The first link of a hand-guided lifting arm is a steel box tube, 100 wide and 120 high with 4 mm walls and inner corners of 4 mm radius. It needs the same inner stiffener in two places, 24 pieces a year.

Distances run from the link's root swivel; the tube is open from 30 to 728 mm until it is welded up.

- At 98 mm, a rubber buffer 30 mm across strikes either side wall, 40 mm below mid-height, with up to 2.4 kN.
- At 655 mm, two fork plates end on the top and bottom walls. Their tails are 60 mm wide and bring in 900 N m, or about 6 kN along each plate. The load swings from side to side some three million times.
- The stiffener must keep the walls from denting and lead the forks' pull into the side walls.

A flat plate across the tube does both jobs, since it is stiff in exactly the plane in which the walls would dent. It is laser-cut from 6 mm S355, which welds to the tube.

The plate is 92 mm wide, the full inside width, and is dressed to fit, so that it bears on both side walls. Its height is 111.4 mm, which leaves 0.6 mm to slide it in. The corners have a 12 mm radius and so clear the tube's 4 mm inner corners.

At the buffer, about 19 mm of the plate's straight edge lies behind the rubber: 2,400 N / (19 x 6 mm) = 21 MPa. Both places lie within 75 mm of an open tube end, where a torch still reaches. The plate is symmetrical, so it cannot go in the wrong way round.

The model, in build123d:

```python
"""Link 1 bulkhead. One stands where the root buffers strike. The other, welded to all four walls under the forks' tails, leads their pull into the side walls.
The origin is the middle of one face, not the root swivel: x runs across the tube, y up it and z along it."""

from build123d import *

TUBE_H = 120
WIDE_TUBE = 100
LINK_1_WALL, BULKHEAD_T = 4, 6


def slab(width, height, radius, thick, plane=Plane.XY, mode=Mode.ADD):
    with BuildSketch(plane) as sketch:
        RectangleRounded(width, height, radius)
    extrude(sketch.sketch, amount=thick, mode=mode)


def pad(width, height, thick, radius=3):
    with BuildPart() as part:
        slab(width, height, radius, thick)
    return part.part


width = WIDE_TUBE
wall = LINK_1_WALL
thick = BULKHEAD_T

result = pad(width - 2 * wall, TUBE_H - 2 * wall - 0.6, thick, 12)
```
